Design the base frame of an indoor tray robot, 80 kg laden, 2,000 a year. Coordinates are x, y (rearward) from the axle's middle, and height above the floor. M10 x 15 castor stems seat at (±140, ±180), height 70, each bearing 320 N. Wheels of 140 mm, at x 146 to 197, move ±9.5 mm. Their arms, 27 mm wide over the bushes, swing on 8 mm pins at (±125, −110), height 38. Dampers hang at height 181 from M5 at (±125, 18 and 50). At height 185, M6 hold rail feet (±148 and ±168; −62 and 18) and deck posts (±98, ±62); motor leads need 12 mm holes, in a wall of 3 mm for grommets with a 16 mm flange, at (±124.5, −28). M4 at height 74 hold the battery strap (±10, ±101), scanner (±45; −202, −182), rear panel (±50, 202) and, at height 80, shells (±120, ±155; ±188, ±122). A battery 144 x 170 mm lies centrally; the shell leaves 430 x 480 mm.

So many seats at different heights, 2,000 times a year, call for a die casting; A380 fills thin walls well. The floor is 4 mm thick, 420 x 430 mm, with a 10 mm rim and ribs below it. Two arches with 4 mm walls and 1.5 degrees of draft rise over the wheels to 185 mm. They leave 148 mm between them for the battery, and their tops carry the rail feet.

Each castor screws into a boss 20 mm across and 12 mm high, which with the floor gives 16 mm of metal for the 15 mm stem. A cone 44 mm wide at its foot spreads the castor's bending into the floor. All the threads have cored bosses, so the drill finds its way and the walls stay thin.

The arms swing between pairs of lugs 4.5 mm thick. These are cast with 0.4 mm to spare, milled to a 27.6 mm gap and reamed in line, because they set the direction of the wheels.

The part in build123d (millimetres):

```python
"""Chassis."""

import math
from functools import cache
from build123d import *

SIDES = (1, -1)  # left, right
FRONT = (0, -1, 0)
REAR = (0, 1, 0)
LEFT = (1, 0, 0)
DRAFT = 1
CLEAR = {3: 3.4, 4: 4.5, 5: 5.5, 6: 6.6}
PITCH = {3: 0.5, 4: 0.7, 5: 0.8, 6: 1, 10: 1.5}
SKIRT_WELLS = [(120, 155), (188, 122)]
FOOT_BOLTS = [(x, y) for x in (148, 168) for y in (-62, 18)]
CHASSIS, CHASSIS_R, RIM_Z, FLOOR_Z0, FLOOR_Z1, BOSS_H, CAST_WALL = (420, 430), 85, 60, 70, 74, 6, 4
ARCH_X, ARCH_Y, ARCH_Z, ARCH_R, ARCH_DRAFT = (74, 206.8), 91, 185, 14, 1.5
RIB_T, RIBS_ALONG, RIBS_ACROSS, RIBS_BETWEEN = 3.6, (-64, 64), (-140, 140), (-45, 45)
LUG_T, LUG_R, LUG_ROOT_Y, LUG_STOCK, LUG_DRAFT, LUG_CUT = 4.5, 11, (-89, -122), 0.4, 1.1, 48
CASTOR_BOSS, CASTOR_FOOT = (20, 12), (44, 3)  # across and high: the boss for a castor's stem, and the cone that spreads its moment
DECK_POSTS, MOTOR_LEAD = [(s * 98, e * 62) for s in SIDES for e in (-1, 1)], (124.5, -28)
STRAP_SCREWS = [(s * 10, e * 101) for s in SIDES for e in (-1, 1)]
LIDAR_Y = -192
LIDAR_SCREWS = [(s * 45, LIDAR_Y + e * 10) for s in SIDES for e in (-1, 1)]
PANEL_SCREWS = [(s * 50, 202) for s in SIDES]
ARCH_GROMMET = (12, 3, 16)
MODULE_X = 125
PIVOT_Y = -110
PIVOT_Z = 38
AXLE_Z = 70
LINK_W = 25
LINK_REACH = 150
LINK_SLOPE = math.atan2(AXLE_Z - PIVOT_Z, -PIVOT_Y)
CASTOR_X = 140
CASTOR_Y = 180
CASTOR_STEM = (10, 15)
LUG_GAP = LINK_W + 2.6
CLEVIS_SCREW = 16
FORK_W = LUG_GAP + 2 * LUG_T
DAMPER_Y = PIVOT_Y + LINK_REACH * math.cos(LINK_SLOPE)
PIVOT_D = 8


def tan(degrees):
    return math.tan(math.radians(degrees))


def outline(*corners):
    """A face through the corners (x, y) or (x, y, radius)."""
    with BuildSketch() as face:
        Polygon(*[c[:2] for c in corners], align=None)
        for x, y, *radius in corners:
            if radius:
                fillet(face.vertices().sort_by_distance((x, y, 0))[0], radius[0])
    return face.sketch


def symmetric(*corners):
    """A face through the corners on the +x side and their mirror images."""
    return outline(*corners, *[(-x, *rest) for x, *rest in reversed(corners) if x])


def rounded_box(w, h, r, at=(0, 0)):
    with BuildSketch() as face:
        with Locations(at):
            RectangleRounded(w, h, r)
    return face.sketch


def both_sides(points):
    return [(s * x, y) for s in SIDES for x, y in points]


def facing(point, way):
    """A place whose z axis points that way."""
    return Location(Plane(point, z_dir=way))


def post(d, z0, z1, draft=DRAFT):
    """A round boss that is d across at z1 and grows toward z0."""
    foot = d / 2 + abs(z1 - z0) * tan(draft)
    return Solid.make_cone(foot, d / 2, abs(z1 - z0), Plane((0, 0, z0), z_dir=(0, 0, z1 - z0)))


def turned(*corners):
    """A solid of revolution about z through the corners (diameter, z) or (diameter, z, radius)."""
    with BuildPart() as body:
        revolve(Plane.XZ * outline(*[(d / 2, *rest) for d, *rest in corners]), Axis.Z)
    return body.part


def across(face):
    """A side view drawn out through the whole width."""
    with BuildPart() as body:
        extrude(Plane.YZ * face, 300, both=True)
    return body.part


def skirt_wells(end):
    """The floors of a skirt's screw wells; they stand on bosses of the chassis floor."""
    return [(x, end * y, FLOOR_Z1 + BOSS_H) for x, y in both_sides(SKIRT_WELLS)]


CASTOR_HOLES = both_sides([(CASTOR_X, -CASTOR_Y), (CASTOR_X, CASTOR_Y)])
SKIRT_SCREWS = [(x, y) for end in (-1, 1) for x, y, _ in skirt_wells(end)]
FLOOR_SCREWS = STRAP_SCREWS + LIDAR_SCREWS + PANEL_SCREWS
ARCH_HOLES = both_sides(FOOT_BOLTS) + DECK_POSTS
CLEVIS_HOLES = both_sides([(MODULE_X, DAMPER_Y + e * CLEVIS_SCREW) for e in SIDES])


def tower(width, length, radius, place, top, inset):
    """A hollow that rises from the chassis floor, or the room that lies inset under its skin."""
    mouth = RIM_Z if inset else FLOOR_Z0
    grow = (FLOOR_Z1 - mouth) * tan(ARCH_DRAFT) - inset
    with BuildPart() as body:
        extrude(Plane.XY.offset(mouth) * rounded_box(width + 2 * grow, length + 2 * grow, radius + grow, place), top - mouth - inset, taper=ARCH_DRAFT)
        fillet(body.edges().group_by(Axis.Z)[-1], CAST_WALL + 1.5 - inset)
    return body.part


def towers(inset=0):
    """The two wheel arches."""
    return [tower(ARCH_X[1] - ARCH_X[0], 2 * ARCH_Y, ARCH_R, (s * sum(ARCH_X) / 2, 0), ARCH_Z, inset) for s in SIDES]


def lugs():
    """The two lugs, as cast, between which a wheel arm swings."""
    tip, lean = PIVOT_Z - LUG_R, (FLOOR_Z0 - PIVOT_Z + LUG_R) * tan(LUG_DRAFT)
    inner, outer = LUG_GAP / 2 - LUG_STOCK, FORK_W / 2 + LUG_STOCK
    root = [(outer + lean, FLOOR_Z0, 1.5), (outer + lean + 2, FLOOR_Z0), (outer + lean + 2, FLOOR_Z0 + 1), (inner - lean, FLOOR_Z0 + 1), (inner - lean, FLOOR_Z0)]
    near, far = LUG_ROOT_Y
    side = outline((near, FLOOR_Z0 + 1), (PIVOT_Y + LUG_R - 2, tip, LUG_R - 2), (PIVOT_Y - LUG_R, tip, LUG_R - 2), (far, FLOOR_Z0 + 1))
    with BuildPart() as pair:
        extrude(Plane.XZ * outline((inner, tip), (outer, tip), *root), 150, both=True)
        add(across(side), mode=Mode.INTERSECT)
        mirror(about=Plane.YZ)
    return pair.part


def chassis_floor():
    """Floor and rim; the die parts on the floor's underside, so that the metal enters in its plane."""
    face = Plane.XY.offset(FLOOR_Z0) * rounded_box(*CHASSIS, CHASSIS_R)
    with BuildPart() as body:
        for z in (FLOOR_Z1, RIM_Z):
            extrude(face, z - FLOOR_Z0, taper=ARCH_DRAFT)
        fillet(body.edges().group_by(Axis.Z)[-1], 1.5)
    return body.part


def inside_rim():
    with BuildPart() as room:
        face = rounded_box(CHASSIS[0] - 2 * CAST_WALL, CHASSIS[1] - 2 * CAST_WALL, CHASSIS_R - CAST_WALL)
        extrude(Plane.XY.offset(RIM_Z) * face, FLOOR_Z0 - RIM_Z, taper=3)
        fillet(room.edges().group_by(Axis.Z)[-1], 1.5)
    return room.part


def cored_boss(d, core, height):
    """A boss that stands on z = 0, with a round at its root, and the lead that is cored for the drill."""
    foot = d + 2 * height * tan(3)
    boss = turned((0, -1), (foot + 4, -1), (foot + 4, 0), (foot, 0, 1.5), (d, height), (0, height))
    return boss, post(core - 2 * height * tan(3), height, 0, 3)


def castor_boss():
    """Stands on z = 0, and is cored for the drill."""
    (d, height), (foot, rise) = CASTOR_BOSS, CASTOR_FOOT
    core = CASTOR_STEM[0] - PITCH[CASTOR_STEM[0]] - 0.4
    return turned((0, 0), (foot, 0), (d + 1, rise, 1.5), (d, height), (core, height), (core - 1.2, 0.5), (0, 0.5))


@cache
def chassis_casting():
    ribs = [((x, 0), 0, CHASSIS[1] - 3) for x in RIBS_ALONG] + [((0, y), 90, CHASSIS[0] - 3) for y in RIBS_ACROSS]
    ribs += [((0, y), 90, 2 * RIBS_ALONG[1]) for y in RIBS_BETWEEN]
    rib = symmetric((RIB_T / 2 - 0.3, RIM_Z + 1), (RIB_T / 2 + 0.3, FLOOR_Z0, 1.5), (RIB_T + 1, FLOOR_Z0), (RIB_T + 1, FLOOR_Z0 + 1))
    with BuildPart() as casting:
        add(chassis_floor())
        add(towers())
        fillet([e for root in casting.faces().filter_by(Plane.XY).group_by(Axis.Z)[1][0].inner_wires() for e in root.edges()], 1)
        add(inside_rim(), mode=Mode.SUBTRACT)
        for at, angle, length in ribs:
            extrude(Plane((*at, 0), x_dir=LEFT if angle == 0 else REAR, z_dir=FRONT if angle == 0 else LEFT) * rib, length / 2 - 1, both=True)
        add(towers(CAST_WALL), mode=Mode.SUBTRACT)
        with GridLocations(2 * MODULE_X, 0, 2, 1):
            add(lugs())
        with Locations(*[(x, y, FLOOR_Z1) for x, y in CASTOR_HOLES]):
            add(castor_boss())
        for d, root, end, places in (
            (4, FLOOR_Z1, FLOOR_Z1 + BOSS_H, SKIRT_SCREWS), (4, FLOOR_Z0, FLOOR_Z0 - 4, FLOOR_SCREWS), (6, ARCH_Z - CAST_WALL, ARCH_Z - 12, ARCH_HOLES),
        ):
            boss, lead = cored_boss(d + 5.5, d - PITCH[d] - 0.4, abs(end - root))
            with Locations(*[facing((x, y, root), (0, 0, end - root)) for x, y in places]):
                add(boss)
                add(lead, mode=Mode.SUBTRACT)
    return casting.part


def cross_hole(y, z):
    return facing((0, y, z), (1, 0, 0))


with BuildPart() as chassis:
    add(chassis_casting())
    for d, places in (
        (CASTOR_STEM[0], CASTOR_HOLES),
        (6, ARCH_HOLES),
        (4, SKIRT_SCREWS + FLOOR_SCREWS),
        (CLEAR[5], CLEVIS_HOLES),
        (ARCH_GROMMET[0], both_sides([MOTOR_LEAD])),
    ):
        with Locations(*places):
            Hole(d / 2)
    with Locations(*[(x, y, ARCH_Z) for x, y in both_sides([MOTOR_LEAD])]):
        Hole(ARCH_GROMMET[2] / 2 + 2, CAST_WALL - ARCH_GROMMET[1])
    for side in SIDES:  # the lugs are milled, then reamed in line: they set the direction of the wheels
        with Locations((side * MODULE_X, PIVOT_Y, 0)):
            Box(LUG_GAP, LUG_CUT, FLOOR_Z0, align=(Align.CENTER, Align.CENTER, Align.MIN), mode=Mode.SUBTRACT)
            with GridLocations(FORK_W + LUG_T, 0, 2, 1):
                Box(LUG_T, LUG_CUT, PIVOT_Z + LUG_R, align=(Align.CENTER, Align.CENTER, Align.MIN), mode=Mode.SUBTRACT)
            with Locations(cross_hole(0, PIVOT_Z)):
                Hole(PIVOT_D / 2, FORK_W)

result = chassis.part
```
